- Screw that lifts a wire clamp's cage while its own tip stands on a brass tongue.
- Datum: the tongue's upper face, on the screw's axis.
- Cage: tapped M2.5 x 0.45 through 1.84 mm; it rests on the datum when open and rises 2.8 mm.
- Plastic body: 4.2 mm bore round the head; a lip with a 3.6 mm eye starts 6.1 mm above the datum. The screw goes in from the tongue's side and must never come out through the eye.
- Driver: flat blade 0.6 x 3.5 mm, 0.4 N·m.
- Exposed to cabinet air.
- Yearly need: 180,000.

The full 0.4 N·m goes through a 1.95 mm thread core. It twists it to about 276 MPa, equal to some 480 in tension, and 800 N of clamping adds up to 270 of compression towards the tip. A soft class 4.8 screw would yield, so this one is boron steel hardened to class 10.9, and plated. Heading and thread rolling make it without cutting, apart from the slot.

The shank is 4.9 mm long: roof plus travel take 4.64. The thread stops 0.45 mm short of the head, as rolling needs, so the last 0.2 mm of travel, with no wire in, meets the run-out and is to be tested.

The head is 1.1 mm high, so the whole screw measures 6.0 mm and has 0.1 mm of play under the lip. Its 4 mm diameter turns freely in the bore and overlaps the eye by 0.2 mm all round, which keeps it captive. The slot is 0.7 mm wide for the 0.6 blade and 0.6 deep, leaving 0.5 mm of head below it.

The model, in CadQuery:

```python
"""Terminal screw. z = 0 is the head's underside; the tip, on the tongue's upper face, is at z = -4.9."""

import cadquery as cq

THREAD = 2.5
SCREW_L = 4.9
HEAD_D, HEAD_H, HEAD_R, SLOT_W, SLOT_DEPTH = 4, 1.1, 0.1, 0.7, 0.6

screw = (
    cq.Workplane("XY")
    .circle(HEAD_D / 2)
    .extrude(HEAD_H)
    .edges("%CIRCLE")
    .fillet(HEAD_R)
    .faces("<Z")
    .workplane(origin=(0, 0, 0))
    .circle(THREAD / 2)
    .extrude(SCREW_L)
    .faces(">Z")
    .workplane(origin=(0, 0, HEAD_H))
    .rect(HEAD_D + 1, SLOT_W)
    .cutBlind(-SLOT_DEPTH)
)

result = screw
```
